Two of these stand on edge under an aeroplane's battery tray, tie it to the former behind, and stop the 1.75 kg pack sliding. The pack must still lift straight out. Design for 5 g forward; we need 60 a year.

Lengths run forward from the former's rear face, heights from the tray's underside. The former is 4 mm thick, with a slot 3.2 mm wide and 16 mm deep below the tray. The tray is 3 mm thick and ends at 257 mm; it has a slot 3.2 mm wide from 166.6 to 181 mm. The pack stands on it from 181 to 257 mm and is 65 mm high. Two straps round tray and pack hold it down, and are undone to lift it out. A small battery is strapped ahead of your front stops; its strap, 1.2 mm thick, passes between stop and pack. The nose's hollow ends at 268 mm, 16 mm below the tray.

At 5 g the pack pushes forward with 1.75 x 5 x 9.81 = 86 N, or 43 N on each beam. Beam and stops are one piece of 3 mm plywood, laser-cut, so the stops themselves don't hang on a glued joint.

The beam is 16 mm deep and 267.6 mm long. It reaches from the former's rear face to the front of the front stop, so the stop has wood under its whole root.

Both stops rise 28 mm, which is 25 mm above the tray. The front one is 9 mm long. If the pack bears at the foot of its bevel, 23 mm up, the root sees 43 x 23 / 40.5 = 24 MPa. Its inner corner has a 1.5 mm radius against splitting.

The front stop stands 1.6 mm from the pack, for the strap and 0.4 mm of play. The rear one leaves 0.4 mm and tapers from 13.6 mm at its foot. Bevels on both tops guide the pack in.

The model, in CadQuery:

```python
"""Tray beam. Ties the tray to the nose former. Its two horns stop the battery fore and aft.

Drawn flat: x runs aft, with the former's rear face at x = -46; y runs up, with the tray's underside at y = 90.
"""

import cadquery as cq

PLY, THICK_PLY = 3, 4
PLAY = 0.4
BOX_Y = (-50, 356)
NOSE_PARTING = 132
NOSE_ROOMS = {  # depth from the parting, half-width, then the corners of the taper
    1: ((33, 127, (-245, 116), (-270, 112), (-304, 98), (-346, 63)), (52, 126, (-245, 116), (-292, 93)), (66, 121, (-220, 116), (-238, 110))),
    -1: ((42, 127, (-245, 116), (-270, 112), (-304, 98), (-344, 58)), (58, 126, (-228, 116), (-250, 74), (-314, 66)), (71, 121, (-210, 116), (-224, 108))),
}
TRAY_Z = NOSE_PARTING - NOSE_ROOMS[-1][0][0]
BATTERY = (190, 76, 65)
BATTERY_Y = -265
STRAP_T = 1.2
TRAY_BEAM_Z = NOSE_PARTING - NOSE_ROOMS[-1][1][0]
STOP_H = 28
STOP_FOOT = 14
STOP_R = 1.5
STOP_T = 9
STOP_Y = BATTERY_Y - BATTERY[1] / 2 - STRAP_T - PLAY

PACK_Y = (BATTERY_Y - BATTERY[1] / 2, BATTERY_Y + BATTERY[1] / 2)

rear, foot, top = PACK_Y[1] + PLAY, PACK_Y[1] + STOP_FOOT, TRAY_Z + STOP_H

result = (
    cq.Workplane("XY")
    .polyline([
        (STOP_Y - STOP_T, TRAY_BEAM_Z),
        (BOX_Y[0] + THICK_PLY, TRAY_BEAM_Z),
        (BOX_Y[0] + THICK_PLY, TRAY_Z),
        (foot, TRAY_Z),
        (foot, TRAY_Z + PLY),
        (rear + 7, top),
        (rear + 3, top),
        (rear, top - 5),
        (rear, TRAY_Z),
        (STOP_Y, TRAY_Z),
        (STOP_Y, top - 5),
        (STOP_Y - 3, top),
        (STOP_Y - STOP_T, top),
    ])
    .close()
    .extrude(PLY)
    .edges("|Z")
    .edges(cq.selectors.NearestToPointSelector((STOP_Y, TRAY_Z, PLY / 2)))
    .fillet(STOP_R)
)
```
